Left side wall of a quadcopter's camera cage. Datum in mm: floor z = 0, origin midway between motors, nose to -y. The inner face is x = 12.4; a propeller inlet starts near x = 15.5 at y = -37.5.

Fixings, as (y, z) unless noted:
- Floor plate, top z = 12.7: M2 from below at x 14.7, y -64.5.
- Main plate, top z = 26: M2 from above at x 17.3, y -18.2.
- Front bar: M2 at (-79, 16.2).
- Rear bridge: flush M2 at (-9, 42.3).
- Antenna holder: M2 into this part at (-26, 40.8).
- Damper: neck 3 by 1.5 long, head 5.5 by 1, at (-31.6, 38.4).
- Hood: M2 at (-51.5, 42.2), sliding ±1.2; its 2 mm peg at (-41, 41) drops in from above, 3.2 further back.

A camera screw near (-62, 36.6) needs access over 30° of tilt, and the transmitter behind needs air. A crash puts 100 N rearward on the bar. 3,000 a year.

This wall takes the nose impact, yet must stay thin beside the inlet. Milled 7075-T6 is strong enough at 2.5 thick, which puts the outer face at x = 14.9. Only the shoulder round the louvres stands over the inlet.

The vertical screws need more width, so a lug at the front grows out to x = 16.9 and a foot at the rear to 19.8. Both are local. They, the damper's counterbore and the countersink all face outward.

If this side takes all 100 N, the rail under the front window carries it to the lug. It is 2.9 high and 2.5 thick, which gives 100 / 7.25 = 14 MPa. The bar lies 2.05 above the rail's middle, and that adds 205 / 3.5 = 58 MPa of bending, 72 MPa in all.

Windows give the camera screw its access, and two louvres let air to the transmitter. The damper's seat is 1 deep and leaves the 1.5 that its neck needs. The hood's screw runs in a 2.2 slot; its peg enters a bayonet slot from above and then slides forward. A shoulder, 2 proud, surrounds the louvres. It makes the wall 4.5 thick beside the inlet and reaches x = 16.9, which is 1.4 past the inlet's edge. With an inlet radius of 33.2, that shades 17 of 3,460 mm², or 0.5%, which is accepted.

The part in FreeCAD (millimetres):

```python
"""Left frame."""

import math
import FreeCAD as App
import Part
from FreeCAD import Vector

PLATE_TOP = 26
M2 = 2
M2_CLEAR = 2.2
SINK_D = 3.9
POST = (17.3, -18.2)
CAGE_FOOT = (14.7, -64.5)
FRAME_IN, FRAME_OUT, SHOULDER_X, FRAME_FOOT_X, FRAME_LOW = 12.4, 14.9, 16.9, 19.8, 12.7
FRAME_NOSE = [(-80.3, FRAME_LOW), (-83.3, 17.8), (-73.6, 44), (-60, 46)]
FRAME_CHAMFER = 0.9
FRAME_FOOT_Y, FRAME_FOOT_H, FRAME_FOOT_CHAMFER = (-21.2, -15), 3.3, 1.7
FRAME = FRAME_NOSE + [(-56.5, 44.6, 1.5), (-45, 46.2, 1), (-41.5, 44, 1.5), (-23, 44, 1.5), (-19, 46.3, 1), (-6, 46.3, 1), (-6, 40.5, 1), (-9, 37.6), (FRAME_FOOT_Y[1], 33.3, 2),
                      (FRAME_FOOT_Y[1], PLATE_TOP), (-26, PLATE_TOP, 1.5), (-30.5, FRAME_LOW, 1)]
FRAME_WINDOWS = [[(-68.2, 41.3), (-61.3, 42.3), (-57.4, 38.9), (-51.2, 36.6), (-51.2, 31.9), (-57, 32.9), (-71.6, 31.2)],  # clears the head of the camera's upper screw at every tilt
                 [(-73.5, 27.2), (-54.2, 29.4), (-58.6, 15.6), (-74.3, 15.6), (-76.3, 19.6)],
                 [(-48.6, 27.6), (-38.2, 27.6), (-36.2, 33.6), (-45, 34.4)]]
LOUVRES, LOUVRE_PITCH, LOUVRE_GAP, LOUVRE_LOW, LOUVRE_Y, LOUVRE_LEAN = 2, 4.8, 4, 18, (-52.4, -41.4), 0.35
FRAME_SLOTS = [((-52, 15.6), (-44.3, 15.6), 2.2), ((-31, 25.3), (-33.9, 18), 1.6), ((-19.4, 42.3), (-20.6, 37.4), 2.2)]
SHOULDER, SHOULDER_SLOPE = [(-57.6, 8), (-49, 33.2), (-24.6, 33.2), (-24.6, 8)], 60
LUG_Y, LUG_H, LUG_CHAMFER = (-71, -60), 2.9, 1.2
BAR_AT = (-79, 16.2)
HOOD_SCREW, HOOD_TRAVEL = (-51.5, 42.2), 1.2
GUIDE_PITCH = 10.5
GUIDE_Z = 41
GUIDE_ENTRY = 3.2
GUIDE = (HOOD_SCREW[0] + GUIDE_PITCH, GUIDE_Z)
HOLDER_SCREW, SIDE_DAMPER, BRIDGE_SCREW = (-26, 40.8), (-31.6, 38.4), (-9, 42.3)
DAMPER = dict(d=5.5, ball=3, neck_d=3, neck=1.5, head=1, bore=1)
DAMPER_SEAT_D = 6

X = Vector(1, 0, 0)


def profile(x, points):
    """A polygon on the plane; a third number rounds that corner."""
    corners = []
    for i, p in enumerate(points):
        corner = Vector(x, p[0], p[1])
        if len(p) == 2:
            corners.append([corner])
            continue
        before, after = points[i - 1], points[(i + 1) % len(points)]
        back = (Vector(x, before[0], before[1]) - corner).normalize()
        ahead = (Vector(x, after[0], after[1]) - corner).normalize()
        half = back.getAngle(ahead) / 2
        run = p[2] / math.tan(half)
        middle = (back + ahead).normalize() * (p[2] / math.sin(half) - p[2])
        corners.append([corner + back * run, corner + middle, corner + ahead * run])
    edges = []
    for i, corner in enumerate(corners):
        edges.append(Part.LineSegment(corners[i - 1][-1], corner[0]).toShape())
        if len(corner) == 3:
            edges.append(Part.Arc(*corner).toShape())
    return Part.Face(Part.Wire(edges))


def slot(x, start, end, width):
    a, b = Vector(x, *start), Vector(x, *end)
    along = (b - a).normalize() * (width / 2)
    side = X.cross(along)
    return Part.Face(Part.Wire([
        Part.LineSegment(a - side, b - side).toShape(),
        Part.Arc(b - side, b + along, b + side).toShape(),
        Part.LineSegment(b + side, a + side).toShape(),
        Part.Arc(a + side, a - along, a - side).toShape(),
    ]))


def louvre(k):
    z = LOUVRE_LOW + k * LOUVRE_PITCH
    return [(y + LOUVRE_LEAN * (z + dz - LOUVRE_LOW), z + dz) for y, dz in ((LOUVRE_Y[0], 0), (LOUVRE_Y[1], 0), (LOUVRE_Y[1], LOUVRE_GAP), (LOUVRE_Y[0], LOUVRE_GAP))]


FRAME_OPENINGS = FRAME_WINDOWS + [louvre(k) for k in range(LOUVRES)]
FRAME_LUG = [(LUG_Y[0], 8), (LUG_Y[1], 8), (LUG_Y[1], FRAME_LOW + LUG_H), (LUG_Y[0], FRAME_LOW + LUG_H)]
HOOD_REACH = HOOD_TRAVEL - (M2_CLEAR - M2) / 2
HOOD_SLOT = ((HOOD_SCREW[0] - HOOD_REACH, HOOD_SCREW[1]), (HOOD_SCREW[0] + HOOD_REACH, HOOD_SCREW[1]), M2_CLEAR)
GUIDE_SLOTS = [((GUIDE[0] - HOOD_TRAVEL - 0.2, GUIDE_Z), (GUIDE[0] + GUIDE_ENTRY, GUIDE_Z), M2_CLEAR), ((GUIDE[0] + GUIDE_ENTRY, GUIDE_Z), (GUIDE[0] + GUIDE_ENTRY, GUIDE_Z + 3.2), M2_CLEAR + 0.2)]
FRAME_FOOT = [(y, PLATE_TOP + z) for y, z in ((FRAME_FOOT_Y[0], -1), (FRAME_FOOT_Y[1], -1), (FRAME_FOOT_Y[1], FRAME_FOOT_H), (FRAME_FOOT_Y[0], FRAME_FOOT_H))]


def make_shoulder():
    """Slopes in from its front and top edges."""
    inset = (SHOULDER_X - FRAME_OUT) * math.tan(math.radians(SHOULDER_SLOPE))
    (y0, z0), (y1, z1) = SHOULDER[:2]
    lean = (y1 - y0) / (z1 - z0)
    shift = inset * math.hypot(1, lean)
    inner = [(y0, z0), (y1, z1), (0, z1), (0, z0)]
    outer = [(y0 + shift, z0), (y1 + shift - lean * inset, z1 - inset), (0, z1 - inset), (0, z0)]
    wires = [Part.makePolygon([Vector(x, y, z) for y, z in points + points[:1]])
             for x, points in ((FRAME_OUT, inner), (SHOULDER_X, outer))]
    return Part.makeLoft(wires, True, True).cut(Part.makeBox(10, 30, 40, Vector(FRAME_OUT - 1, SHOULDER[2][0], 0)))


def make_left_frame():
    shoulder = make_shoulder()

    lug = profile(FRAME_OUT, FRAME_LUG).extrude(X * (SHOULDER_X - FRAME_OUT))
    lug = lug.makeChamfer(LUG_CHAMFER, [e for e in lug.Edges if e.CenterOfMass.x > SHOULDER_X - 0.01])

    foot = profile(FRAME_OUT, FRAME_FOOT).extrude(X * (FRAME_FOOT_X - FRAME_OUT))
    foot = foot.makeChamfer(FRAME_FOOT_CHAMFER, [e for e in foot.Edges if e.CenterOfMass.x > FRAME_FOOT_X - 0.01 and e.BoundBox.ZLength > 1])

    frame = Part.makeBox(FRAME_OUT - FRAME_IN, 90, 45, Vector(FRAME_IN, -90, 5))
    frame = frame.multiFuse([shoulder, lug, foot]).removeSplitter()
    frame = frame.common(profile(FRAME_IN, FRAME).extrude(X * 10)).removeSplitter()
    nose = [e for e in frame.Edges if all(abs(v.X - FRAME_OUT) < 0.01 and any(math.dist((v.Y, v.Z), p) < 0.01 for p in FRAME_NOSE) for v in e.Vertexes)]
    frame = frame.makeChamfer(FRAME_CHAMFER, nose)

    cuts = []
    for opening in FRAME_OPENINGS:
        cuts.append(profile(FRAME_IN, [(*p, 1.1) for p in opening]).extrude(X * 10))
    for start, end, width in FRAME_SLOTS + GUIDE_SLOTS + [HOOD_SLOT]:
        cuts.append(slot(FRAME_IN, start, end, width).extrude(X * 10))
    for at, d in ((BAR_AT, M2_CLEAR), (HOLDER_SCREW, M2), (SIDE_DAMPER, DAMPER["neck_d"]), (BRIDGE_SCREW, M2_CLEAR)):
        cuts.append(Part.makeCylinder(d / 2, 12, Vector(FRAME_IN - 1, *at), X))
    cuts.append(Part.makeCylinder(DAMPER_SEAT_D / 2, DAMPER["head"], Vector(FRAME_OUT - DAMPER["head"], *SIDE_DAMPER), X))
    cuts.append(Part.makeCone(0, SINK_D / 2, SINK_D / 2, Vector(FRAME_OUT - SINK_D / 2, *BRIDGE_SCREW), X))
    cuts.append(Part.makeCylinder(M2_CLEAR / 2, FRAME_FOOT_H, Vector(*POST, PLATE_TOP)))
    cuts.append(Part.makeCylinder(M2 / 2, LUG_H, Vector(*CAGE_FOOT, FRAME_LOW)))
    for cutter in cuts:
        frame = frame.cut(cutter)
    return frame


result = make_left_frame()
Part.show(result)
```
